The escapement of a wall clock pushes its pendulum through a swinging lever, the crutch. This pin stands out of the lever's lower end and works in a slot in the pendulum rod.

Datum: the crutch's rear face, with distances measured backward.
- The crutch is brass, 2 mm thick, with a 3 mm hole 45 mm below its pivot. The pin must never work loose.
- The clock's back plate is 2.3 mm in front of the crutch.
- The pendulum rod lies 14.3 to 16.3 mm behind, with an upright slot 2.2 mm wide and 16 mm long. The pin should have a little play there and slide freely.
- Load: up to 1.7 N at the rod when the beat is set, and knocks when the pendulum is hooked in.
- Heated room; 300 a year.

A pin that must stay tight in a 2 mm lever is best riveted, and that wants a soft steel, so it is turned from S235. A 2.98 mm shank goes through the crutch and is spread to a head 4.5 mm across and 0.6 mm high. That leaves 1.7 mm to the back plate.

Behind the crutch the pin is 4.5 mm thick for 10 mm. Its shoulder bears on the crutch's face, so a knock is taken by the shoulder and does not rock the shank in its hole.

Only the last 8 mm is thin, at 2 mm, which gives 0.2 mm of play in the slot. It reaches 18 mm back, 1.7 mm beyond the rod, so the rod cannot easily slip off. At its root the bending is 1.7 N × 5.3 mm on a 2 mm section, about 11 MPa.

CAD program (CadQuery, mm):

```python
"""Crutch pin, drawn as riveted. z points forward, and the crutch's rear face is at z = -8.3."""

import cadquery as cq

TIGHT = 0.02
EDGE = 0.2
RIVET = 0.3
WHEEL_T = 2
CRUTCH_Z = -8.3
CRUTCH_PIN_HOLE = 3
CRUTCH_PIN = [CRUTCH_Z - 18, (2, CRUTCH_Z - 10), (4.5, CRUTCH_Z), (CRUTCH_PIN_HOLE - TIGHT, CRUTCH_Z + WHEEL_T), (4.5, CRUTCH_Z + WHEEL_T + 2 * RIVET)]


def outline(steps):
    """Radius and height along a stepped round piece: both ends are chamfered, and a slight step is a lead-in."""
    points, z = [], steps[0]
    for d, end in steps[1:]:
        lead = 0.5 if points and abs(d / 2 - points[-1][0]) < EDGE else 0
        points += [(d / 2, z + lead), (d / 2, end)]
        z = end
    (r0, z0), (r1, z1) = points[0], points[-1]
    first, last = min(EDGE, (points[1][1] - z0) / 3), min(EDGE, (z1 - points[-2][1]) / 3)
    return [(r0 - first, z0), (r0, z0 + first), *points[1:-1], (r1, z1 - last), (r1 - last, z1)]


points = outline(CRUTCH_PIN)
result = (
    cq.Workplane("XZ")
    .polyline([(0, points[0][1]), *points, (0, points[-1][1])])
    .close()
    .revolve(360, (0, 0, 0), (0, 1, 0))
)
```
